This part carries a front wheel's mudguard on the vehicle's frame and lets the guard be taken off for a wheel change. The wheel's axis is the datum, with angles measured upward from the rearward horizontal. The frame plate has four 13.5 mm holes on a 301 mm radius, at 155°, 125°, 10° and −25°. M12 bolts come through them from the far side and stand 15 mm out. The guard's shell has an inside radius of 327 mm and runs from −36° to 165°. The guard must slide off sideways over the mounted tyre, which is 535 mm across. It weighs about 40 kg, and a foot may add 1 kN at its outer edge, 365 mm from the frame. Scale and water collect here. Yearly need: 12.

Sliding the guard off over the tyre sets the inner edge. The tyre's radius is 267.5 mm, so a 275 mm inner radius leaves 7.5 mm. The outer edge follows the shell at 327 mm and is welded to it along the whole arc.

The part is a flat arc of 15 mm S355, laser-cut. Its four holes are tapped M12, so the bolts need no nuts in the wheel space, and the thread uses all 15 mm that the bolts offer. The holes lie in the middle of the 52 mm band.

Guard and foot together pull with about 0.44 kN m. The highest and lowest bolts are 374 mm apart in height, so they see about 1.2 kN, which is little for M12.

The part in FreeCAD (millimetres):

```python
"""Guard ring. Screwed to the side plate, so that the guard comes off for a wheel change."""

import math
import FreeCAD as App
import Part
from FreeCAD import Vector

GUARD_R, GUARD_T, GUARD_FRONT, GUARD_REAR = 335, 8, 165, -36
GUARD_RING_R = 275
GUARD_BOLT_ANGLES = (155, 125, 10, -25)
WEB_T = 15


def polar(r, angle):
    return Vector(r * math.cos(math.radians(angle)), r * math.sin(math.radians(angle)), 0)


def holes(shape, d, spots):
    """Holes through."""
    return shape.cut([Part.makeCylinder(d / 2, WEB_T + 2, spot - Vector(0, 0, 1)) for spot in spots])


GUARD_BOLTS = [polar((GUARD_RING_R + GUARD_R - GUARD_T) / 2, angle) for angle in GUARD_BOLT_ANGLES]


def guard_sector(inner, outer):
    middle = (GUARD_REAR + GUARD_FRONT) / 2
    inner_arc, outer_arc = [
        Part.Arc(polar(r, GUARD_REAR), polar(r, middle), polar(r, GUARD_FRONT)).toShape()
        for r in (inner, outer)
    ]
    rear, front = [
        Part.LineSegment(polar(inner, end), polar(outer, end)).toShape()
        for end in (GUARD_REAR, GUARD_FRONT)
    ]
    return Part.Face(Part.Wire([outer_arc, front, inner_arc, rear]))


ring = guard_sector(GUARD_RING_R, GUARD_R - GUARD_T).extrude(Vector(0, 0, WEB_T))
ring = holes(ring, 12, GUARD_BOLTS)

result = ring
Part.show(result)
```
